- Ends a steel rope on a gym machine and adjusts its length.
- Rope: 4 mm core, coated to 5 mm. A steel ferrule, 9 mm across and 24 mm long, is swaged on the stripped core after the rope has been passed through this part.
- It screws into an M16 × 2 thread at least 28 mm deep, starts 16 mm in, and is locked by an 8 mm jam nut. At least 10 mm of take-up is wanted.
- Working pull 1.05 kN; the ferrule holds 9 kN.
- The finished rope is threaded through the machine, so this end must pass a 29 mm gap between plates and a 36 mm round hole.
- The rope should not twist or rattle where it leaves.
- 1,200 a year.

The ferrule has to pull on something inside the thread, so the bolt is hollow. A 9.5 mm bore, 24 mm deep, takes the ferrule, and its shoulder around a 6 mm rope hole carries the pull. At the thread's root about 73 mm² of steel is left: 14 MPa in use, and 123 MPa if the ferrule's full 9 kN ever came on.

The M16 shank is 40 mm long. Started 16 mm deep under its jam nut, it can go 11 mm deeper.

The head is a 25 mm square with its corners turned to 32 mm. It takes a spanner, slips flat-wise through the 29 mm gap and passes the 36 mm hole. A cross hole takes two soft-tipped M10 screws that steady the rope, and the flared mouth spares its coating.

It is turned from free-cutting steel, then milled, cross-drilled and zinc plated.

CAD program (CadQuery, mm):

```python
"""Cable bolt. A hollow M16 shank, inside which the ferrule bears; two soft-tipped screws in its square head steady the rope."""

from math import radians, tan
import cadquery as cq

SLIP = 0.5
CABLE_D = 5
CORE_D = 4
BOLT_HEAD = (25, 28)
BOLT_SHANK = 40
FERRULE = (9, CORE_D, 24)  # steel, swaged on the stripped core at each end of a rope; it lies inside the cable bolt

ROPE_SCREW_Z = BOLT_SHANK + BOLT_HEAD[1] / 2
ROPE_BORE, ROPE_MOUTH, FERRULE_SEAT = CABLE_D + 1, CABLE_D + 4, (FERRULE[0] + SLIP, FERRULE[2])


def cable_bolt_blank():
    top, bore, mouth, seat = BOLT_SHANK + BOLT_HEAD[1], ROPE_BORE / 2, ROPE_MOUTH / 2, FERRULE_SEAT[0] / 2
    return (
        cq.Workplane("XZ")
        .polyline([
            (seat, 0), (6.5, 0), (8, 1.5), (8, BOLT_SHANK), (13, BOLT_SHANK), (16, BOLT_SHANK + 3), (16, top - 3), (13, top), (mouth, top),
            (bore, top - (mouth - bore) / tan(radians(30))), (bore, FERRULE_SEAT[1]), (seat, FERRULE_SEAT[1]),
        ])
        .close()
        .revolve(360, (0, 0, 0), (0, 1, 0))
    )


rope_screw_hole = cq.Workplane("XZ", origin=(0, 0, ROPE_SCREW_Z)).circle(10 / 2).extrude(BOLT_HEAD[0], both=True)

result = (
    cq.Workplane("XY")
    .box(BOLT_HEAD[0], BOLT_HEAD[0], 4 * BOLT_SHANK)
    .intersect(cable_bolt_blank())
    .cut(rope_screw_hole)
)
```
